Two of these, one at each side, hang a 2U fibre panel on the posts of a 19-inch rack, which makes 4,000 a year. Taking y from the post face (rearward negative), heights from the panel's mid-height and x outward from the panel's middle, the M6 rack fixings are at x = 232.55, heights ±38.1, the front ends at x = 241.3 and is 88.1 mm high, and the post begins at x = 225. Inside, a floor pan and a top pan, both 436 mm wide, meet the part with M3 threaded holes at y = -32 and -82, heights ±34.05; the top pan ends at y = -105, cables need the side open behind y = -120, each side takes a backward tipping moment of 6.8 N·m, and the panel is earthed through its rack screws in a dry room.

A wall and an ear from one piece of 2 mm DC01 steel do the job: punched, countersunk, bent once and powder-coated. The wall ends at y = -105, flush with the top pan.

On edge, the wall has a section modulus of 2 x 88.1² / 6 = 2,587 mm³, so 6.8 N·m gives under 3 MPa. The ear works harder. Its lower screw is pulled with 6,800 / 82 = 83 N, 13.6 mm from the wall's middle. If only 20 mm of the ear's height resists, that is about 85 MPa, below the steel's 140 MPa yield.

The 11 x 7 mm slots give M6 screws adjustment mostly sideways. Countersinks 6.8 mm wide and 1.4 mm deep sink the M3 heads flush, so the wall's outside stays 5 mm clear of the post. All holes are symmetric about mid-height, so the same piece turned over fits the other side. Powder is kept off the ear's front round the slots, for earthing.

CAD program (OpenSCAD, mm):

```openscad
// Side bracket. Wall and rack ear. It is symmetric about its middle height, so one piece serves both sides.
//
// Drawn for the +x side: x = 0 is the wall's outer face, 220 mm from the panel's middle; y = 0 is the post face, z = 0 the mid-height.

$fn = 96;

PANEL_W = 482.6;  // EIA-310, 19 inch, 2U
PANEL_H = 88.1;
RACK_PITCH_X = 465.1;  // EIA-310 outer holes of two units
RACK_PITCH_Z = 76.2;
EAR_SLOT_L = 11;  // for M6 rack screws
EAR_SLOT_W = 7;
BODY_W = 440;
WALL_DEPTH = 105;
SHEET_T = 2;
BEND_R = 1.5;
CORNER_R = 2;
SCREW_Y = -57;  // middle of the pair
SCREW_PITCH = 50;
SCREW_Z = 10;  // height above the pan's outer face
SINK_D = 6.8;  // countersinks outside the walls
SINK_HOLE_D = 4;
EAR_W = (PANEL_W - BODY_W) / 2;
EAR_SLOT_X = (RACK_PITCH_X - BODY_W) / 2;
SCREW_SPAN_Z = PANEL_H - 2 * SCREW_Z;
eps = 0.01;

// Quarter arc about the bend's axis
function bend_arc(r, from, to) = [
    for (i = [0 : $fn / 4])
        let (a = from + (to - from) * i / ($fn / 4))
        [BEND_R + r * cos(a), -BEND_R + r * sin(a)]
];

module profile() {
    polygon(concat(
        [[0, -WALL_DEPTH]],
        bend_arc(BEND_R, 180, 90),
        [[EAR_W, 0], [EAR_W, SHEET_T]],
        bend_arc(BEND_R + SHEET_T, 90, 180),
        [[-SHEET_T, -WALL_DEPTH]]
    ));
}

// Waste outside a rounded corner; the sharp corner is at the origin
module corner_waste() {
    linear_extrude(SHEET_T + 2 * eps)
        translate([-CORNER_R, -CORNER_R])
            difference() {
                square(CORNER_R + eps);
                circle(CORNER_R);
            }
}

module rack_slot() {
    rotate([90, 0, 0])
        linear_extrude(SHEET_T + 2 * eps)
            hull()
                for (side = [-1, 1])
                    translate([side * (EAR_SLOT_L - EAR_SLOT_W) / 2, 0])
                        circle(d = EAR_SLOT_W);
}

// 90 degree countersink and its through hole, from the wall's outer face inwards
module screw_seat() {
    rotate([0, -90, 0])
        rotate_extrude()
            polygon([
                [0, -eps],
                [SINK_D / 2 + eps, -eps],
                [SINK_HOLE_D / 2, (SINK_D - SINK_HOLE_D) / 2],
                [SINK_HOLE_D / 2, SHEET_T + eps],
                [0, SHEET_T + eps]
            ]);
}

module bracket() {
    difference() {
        translate([0, 0, -PANEL_H / 2])
            linear_extrude(PANEL_H)
                profile();

        // Rounded corners of the ear and the wall
        for (m = [0, 1])
            mirror([0, 0, m]) {
                translate([EAR_W, SHEET_T + eps, PANEL_H / 2])
                    rotate([90, 0, 0])
                        corner_waste();
                translate([eps, -WALL_DEPTH, PANEL_H / 2])
                    rotate([90, 0, -90])
                        corner_waste();
            }

        // Rack slots
        for (side = [-1, 1])
            translate([EAR_SLOT_X, SHEET_T + eps, side * RACK_PITCH_Z / 2])
                rack_slot();

        // Screw seats; one pair for the floor pan, one for the top pan
        for (y = [-1, 1], z = [-1, 1])
            translate([0, SCREW_Y + y * SCREW_PITCH / 2, z * SCREW_SPAN_Z / 2])
                screw_seat();
    }
}

bracket();
```
